Purpose: to earth a sliding drive tray to the side wall of its bay before the drive's connector mates. One sits inside each rail, 400,000 a year.

Datum: x back from the tray's front face, y outward from the rail's inner face, heights from the spring's own centreline. The rail is 0.8 thick and has two slots, 3.4 high, centred 3.7 above and below the centreline and open from the front corner back to x = 8. A 1.6 locating hole lies on the centreline at x = 9.8. Behind x = 11.6 a raised pad begins. The spring is welded to the rail's inner face by two laser spots of 2.5, one across the root of each finger. From x = 4.7 on, the drive's side is only 0.55 inside the rail.

The bay's wall runs at y = 1.1, but a tray pushed to one side may touch it at y = 0.8. The tray enters rear end first. Contact must survive repeated swaps without taking a set.

Two fingers, one per slot, share one flat root, so a single piece gives two contact points. The root has to fit between drive and rail, which a 0.1 mm strip of 301 stainless does easily. It is pierced, sheared and folded from strip.

Each finger is 2.8 wide, leaving 0.3 to the slot's edges. It rises at 25 degrees from the rear, so the bay's front edge rides up it as the tray enters. It peaks 0.7 beyond the rail near x = 3, on a 3 mm radius, then turns back until its tip is below the outer face and can't snag on the way out.

At the normal wall position it is pressed by 0.4 and pushes with about 0.4 N. Pressed flush, the root sees 1.5 × 190,000 × 0.1 × 0.73/5.4² = 710 MPa, so the strip must be of a hard temper. A 1.6 hole in the root matches the rail's for locating.

The part in CadQuery (millimetres):

```python
"""Side contact spring. y = 0 is the rail's inner face. The two fingers stand free until the bay's wall presses them in."""

import math

import cadquery as cq

contact_dz = 3.7
gauge_x, gauge_d = 9.8, 1.6
contact_t, contact_w, contact_root_x = 0.1, 2.8, 8.4
contact_line, contact_radii = [(11.2, -contact_t / 2), (7, -contact_t / 2), (3, 1.8), (0.3, 0.5)], [4.5 * contact_t, 3]


def strip_side(line, offset):
    """The corners of the line moved sideways by offset, positive to the left of its run."""
    normals = []
    for (x0, y0), (x1, y1) in zip(line, line[1:]):
        length = math.hypot(x1 - x0, y1 - y0)
        normals.append(((y0 - y1) / length, (x1 - x0) / length))
    points = []
    for (x, y), (ax, ay), (bx, by) in zip(line, normals[:1] + normals, normals + normals[-1:]):
        k = offset / (1 + ax * bx + ay * by)
        points.append((x + k * (ax + bx), y + k * (ay + by)))
    return points


left = strip_side(contact_line, contact_t / 2)
right = strip_side(contact_line, -contact_t / 2)
width = 2 * contact_dz + contact_w

contact = (
    cq.Workplane("XY", origin=(0, 0, -width / 2))
    .polyline(left + right[::-1])
    .close()
    .extrude(width)
)

# The first bend turns right, the second left; both faces of the strip are concentric
for (x, y), radius in [
    (left[1], contact_radii[0] + contact_t / 2),
    (right[1], contact_radii[0] - contact_t / 2),
    (left[2], contact_radii[1] - contact_t / 2),
    (right[2], contact_radii[1] + contact_t / 2),
]:
    contact = contact.edges("|Z").edges(cq.selectors.NearestToPointSelector((x, y, 0))).fillet(radius)

# The gap between the fingers
contact = contact.cut(
    cq.Workplane("XY")
    .box(contact_root_x, 2 * contact_root_x, 2 * contact_dz - contact_w)
    .translate((contact_root_x / 2, 0, 0))
)
contact = contact.cut(
    cq.Workplane("XZ").center(gauge_x, 0).circle(gauge_d / 2).extrude(contact_root_x, both=True)
)

result = contact
```
